Under the overhang of a heavy cart's deck, each cantilever needs a lower chord; ten per cart makes 400 a year. It runs from the main girder's upright face to the edge of a side flange 786 away, which is 20 thick with its top 180 below the deck plate. A web 15 thick stands along its middle and is welded to it on both sides. The deck plate above is 12 thick and acts as the upper chord. The cantilever's root moment is 6.5 kN m, which presses this chord against the girder.

The chord's force is the moment over its distance from the deck plate: 6.5 kN m / 0.196 m = 33 kN. A 200 x 20 flat in S355 carries that at 8 MPa, so strength does not decide the size.

The 20 thickness matches the side flange, so the two butt flush and their weld can run straight across. The 200 width leaves 92.5 on either side of the web, ample for the fillets to land on; a torch has to reach in over it, through the 180 under the deck plate. At under five times the thickness, that outstand is also too stocky to buckle.

A plain rectangle in a standard bar size needs no laser time. It is sawn to 786 and welded in, without holes.

The part in FreeCAD (millimetres):

```python
"""Outrigger flange, centred on the origin and drawn on end: width along x, thickness along y, length along z."""

import FreeCAD as App
import Part
from FreeCAD import Vector

RAIL_X = 1650  # rails of 43 kg/m, head 70 wide
WHEEL_X = RAIL_X - 15
BOX_IN = 74
BOX_W = 110
BOX_MID = BOX_IN + BOX_W / 2
FLANGE_PLATE = 20
SIDE_X = 2620
RIM_FLANGE_W = 120
CROSS_FLANGE_W = 200
GIRDER_T = 20
GIRDER_OUT = WHEEL_X + BOX_MID + GIRDER_T / 2
OUTRIGGER_FLANGE_L = SIDE_X - RIM_FLANGE_W / 2 - GIRDER_OUT
OUTRIGGER_FLANGE = (CROSS_FLANGE_W, FLANGE_PLATE, OUTRIGGER_FLANGE_L)
sizes = OUTRIGGER_FLANGE

bar = Part.makeBox(*sizes, Vector(*sizes) * -0.5)

result = bar
Part.show(result)
```
